Both feet of a seated sewer rock this pedal, heel and toe, up to 100 times a minute, with 150 N about 100 mm behind its axis. It hangs between two hardened 60° screw points on that axis, which stand in lugs whose inner faces are 320 mm apart; the floor is 56.5 mm below. A rod on the right drives a crank. Its ball joint has an M14 stud, clamped between a cap above and a nut below, through a place 150 mm behind the axis and 36 mm outside the right lug's inner face. The ball sits 20 mm above the clamped face, and the rod leans 16° to 28° forward from upright as the crank turns. The crank swings the pedal from 17.5° toe-up to 2° toe-down. Dry room, shoes and dust; 20,000 pieces a year.

An open grid lets dust fall through and saves iron. It is sand cast flat in grey iron, 308 mm wide and 225 mm deep, with 7.5 mm bars and 14 mm gaps round a plain centre panel.

The pivot bosses end 4 mm from the lugs, each with a machined 60° recess. The rod takes its force at one corner, so the rim must carry the feet's load there. It reaches 15 mm below the middle plane at the back but only about 6 mm at the front edge, which comes down to some 22 mm from the floor.

An arm 16 mm wide reaches out to the eye. The eye is milled 10 mm thick and tilted 12°, which keeps the joint's axis within about 13° of the rod over the whole swing. The rod's 105 N, 16 mm from the eye's centre, bends the 16 × 10 mm section there to about 6 MPa.

CAD program (CadQuery, mm):

```python
"""Pedal. x runs to the back from its axis, z up, and y to the left; the right lug's inner face is at y = -130."""

from math import atan2, degrees, hypot, radians, tan
import cadquery as cq

STOCK = 1.5  # on cast faces that are machined
BAR_DRAFT = 7
CONE = tan(radians(30))
RECESS_D, PILOT_D, PILOT_L = 7.5, 3, 8
PITMAN_U = 166
PEDAL_W, PEDAL_Y, PEDAL_X, BAR_PITCH, PEDAL_BARS = 308, 30, 18.5, 21.5, 11
GRID_BAR, GRID_T, PEDAL_RIM, PEDAL_T, CROSS_Y, PANEL_L, PANEL_T = 7.5, 4.5, 10, 6.5, 50, 210, 2
SKIRT_H, SKIRT_DRAFT = 15, 4  # the rim is deeper underneath, from the axis back
PIVOT_D, PIVOT_OUT, PIVOT_IN = 15, 2, 12
EYE_X, EYE_D, EYE_T, EYE_TILT, EYE_HOLE, EYE_FACE, ARM_W = 150, 28, 10, 12, 14.5, 32, 16

PEDAL_SIDES = (PEDAL_Y - PEDAL_W / 2, PEDAL_Y + PEDAL_W / 2)

bars = [PEDAL_X + BAR_PITCH * (k - PEDAL_BARS // 2) for k in range(PEDAL_BARS)]
depth = bars[-1] - bars[0] + PEDAL_RIM
near, far = PEDAL_SIDES
inner = PEDAL_W / 2 - PEDAL_RIM + 2


def block(width, length, radius, height, angle=0, x=PEDAL_X, y=PEDAL_Y):
    """A rectangle with round corners, raised from the parting with draft (a negative angle widens it)."""
    sketch = cq.Sketch().rect(width, length).vertices().fillet(radius)
    return cq.Workplane("XY").placeSketch(sketch).extrude(height, taper=angle).translate((x, y, 0))


def bar(start, end, width, height, angle):
    """A bar with round ends, raised from the parting with draft."""
    dx, dy = end[0] - start[0], end[1] - start[1]
    return (
        cq.Workplane("XY")
        .slot2D(hypot(dx, dy) + width, width, degrees(atan2(dy, dx)))
        .extrude(height, taper=angle)
        .translate(((start[0] + end[0]) / 2, (start[1] + end[1]) / 2, 0))
    )


def rim(height, angle):
    """The rim with its arm, raised from the parting, with draft and rounded edges."""
    return (
        block(depth, PEDAL_W, 11, height, angle)
        .union(bar((bars[-2] + 8, near + 4), (EYE_X, -PITMAN_U), ARM_W, height, angle))
        .cut(block(depth - 2 * PEDAL_RIM, PEDAL_W - 2 * PEDAL_RIM, 5, height, -angle))
        .faces(">Z")
        .edges()
        .fillet(2.5)
    )


def turned(profile):
    """A solid of revolution about y, from corners (radius, y)."""
    return cq.Workplane("XY").polyline(profile).close().revolve(360, (0, 0, 0), (0, 1, 0))


def cone_recess(face, way):
    """A 60 degree centre with its pilot hole, sunk from y = face."""
    mouth, pilot = RECESS_D / 2, PILOT_D / 2
    corners = [(0, 1), (mouth + CONE, 1), (pilot, (pilot - mouth) / CONE), (pilot, -PILOT_L), (0, -PILOT_L - 0.6 * pilot)]
    return turned([(r, face + way * h) for r, h in corners])


def lug_casting(start, end, diameter, way):
    """A round boss with low cones at its ends, for draft, and stock on the end that is faced."""
    start, end, r = start - STOCK * (way < 0), end + STOCK * (way > 0), diameter / 2
    return turned([(0, start - 1), (r, start), (r, end), (0, end + 1)])


# grid
grid = block(depth - 3, PEDAL_W - 3, 9.5, GRID_T, BAR_DRAFT)
for k, x in enumerate(bars[:-1]):
    short, long = CROSS_Y - GRID_BAR / 2, CROSS_Y + GRID_BAR / 2
    gaps = [(-inner, -PANEL_L / 2), (PANEL_L / 2, inner)] if abs(k + 1 - PEDAL_BARS / 2) < 1 else [(-inner, -long), (-short, short), (long, inner)]
    for start, end in gaps:
        grid = grid.cut(
            block(BAR_PITCH - GRID_BAR, end - start, 3, GRID_T, -BAR_DRAFT, x + BAR_PITCH / 2, PEDAL_Y + (start + end) / 2)
        )

# panel
panel_w, panel_l = 2 * BAR_PITCH - GRID_BAR, PANEL_L - 2 * GRID_BAR
grid = grid.cut(block(panel_w, panel_l, 3, GRID_T, -BAR_DRAFT)).faces(">Z").edges().fillet(2)
panel = block(panel_w + 4, panel_l + 4, 5, PANEL_T)

# eye
eye = cq.Workplane("XY").circle(EYE_D / 2).extrude(EYE_T, taper=BAR_DRAFT / 2).translate((EYE_X, -PITMAN_U, 0))

pedal = grid.union(panel)
pedal = pedal.union(pedal.mirror("XY"))
pedal = pedal.union(rim(PEDAL_T, BAR_DRAFT)).union(rim(SKIRT_H, SKIRT_DRAFT).mirror("XY"))
pedal = pedal.union(eye).union(eye.mirror("XY"))

# the skirt rises towards the front
relief = (
    cq.Workplane("XZ")
    .polyline([
        (bars[0] - PEDAL_RIM, 0.3 - PEDAL_T),
        (bars[0] + PEDAL_RIM, 0.3 - PEDAL_T),
        (PEDAL_X, -SKIRT_H - 1),
        (bars[0] - PEDAL_RIM, -SKIRT_H - 1),
    ])
    .close()
    .extrude(PEDAL_W, both=True)
    .edges(cq.selectors.NearestToPointSelector((bars[0] + PEDAL_RIM, 0, 0.3 - PEDAL_T)))
    .fillet(40)
)
pedal = pedal.cut(relief)

# pivots
for side, way in zip(PEDAL_SIDES, (-1, 1)):
    face = side + way * PIVOT_OUT
    pedal = (
        pedal.union(lug_casting(*sorted((face, side - way * PIVOT_IN)), PIVOT_D, way))
        .cut(cq.Workplane("XY").box(2 * PIVOT_D, 2 * STOCK, 2 * PIVOT_D).translate((0, face + way * STOCK, 0)))
        .cut(cone_recess(face, way))
    )

# the eye is faced and bored at a tilt
facing = cq.Workplane("XY").workplane(offset=EYE_T / 2).circle(EYE_FACE / 2).extrude(SKIRT_H)
bore = cq.Workplane("XY").circle(EYE_HOLE / 2).extrude(EYE_T, both=True)
for tool in (facing, facing.mirror("XY"), bore):
    pedal = pedal.cut(tool.rotate((0, 0, 0), (0, 1, 0), -EYE_TILT).translate((EYE_X, -PITMAN_U, 0)))

result = pedal
```
